On a robot's pedestal a steel block, 8 mm thick, works as a friction brake: in a crash it slides sideways under clamping force, along a slot 12.4 mm wide through which the screw and two pins pass. Your part lies on top of it, spreads that force and must not slide along.

Datum is the clamp screw, an M12 that pulls with 34 kN through a washer 29 mm across. Two hardened 12 mm pins stand 18 mm to either side of it, in the line of sliding, and end 2.8 mm above the block. They have to take the friction on your part, 5.1 kN either way, because the screw must not be bent.

The robot's arm passes close above, so stay within 5 mm over the block. Toward the turret there are 22 mm from the screw, and to the rear 17 mm. Oil mist; 400 a year.

The pins have to bear before the screw does, so the clearances decide this part. The pin holes are 12.4 mm, with 0.2 mm of play to each side. The screw hole is 13.5 mm, with 0.75 mm. The cap comes up against the pins long before it touches the screw.

Thickness is 4 mm. The washer overlaps the pin holes, so the cap has to be thicker than the 2.8 mm that the pins stand up, or the washer would sit on the pins and clamp nothing. More height would bring the screw head nearer the arm.

At 3 mm only 0.2 mm would be left over the pins, and hot-rolled 3 mm sheet may be that much too thin. The washer could then sit on the pins and the brake would not hold. So the cap is cut from 4 mm sheet: that leaves 1.2 mm over the pins and stays within the 5 mm over the block.

With the pins' chamfered ends taken off, about 2.2 mm of each pin bears: 5,100 / (2 × 12 × 2.2) = 97 MPa, which S235 stands.

The plan is 60 × 30 mm. The width carries the whole washer, and the length leaves 5.8 mm of metal outside each pin. It is laser-cut, tumbled and blackened.

CAD program (CadQuery, mm):

```python
"""Stop cap. The dowels keep it from sliding with the block. They have the same play in it as in the block's slot, and bear before the screw's shank does."""

import cadquery as cq

CLEAR = {3: 3.4, 4: 4.5, 5: 5.5, 6: 6.6, 8: 9, 12: 13.5}


def mirrored(points):
    return [(way * u, v) for u, v in points for way in ((1, -1) if u else (1,))]


STOP_DOWELS = mirrored([(18, 0)])
STOP_PIN = 12
STOP_CAP = (60, 30, 4)  # the dowels stand 2.8 up in it, and the washer must not sit on them
STOP_PLAY = 0.4

width, deep, thick = STOP_CAP
cap = (
    cq.Workplane("XY")
    .box(width, deep, thick, centered=(True, True, False))
    .edges("|Z")
    .fillet(5)
    .faces(">Z")
    .workplane(origin=(0, 0, thick))
    .hole(CLEAR[12])
    .pushPoints(STOP_DOWELS)
    .hole(STOP_PIN + STOP_PLAY)
)

result = cap
```
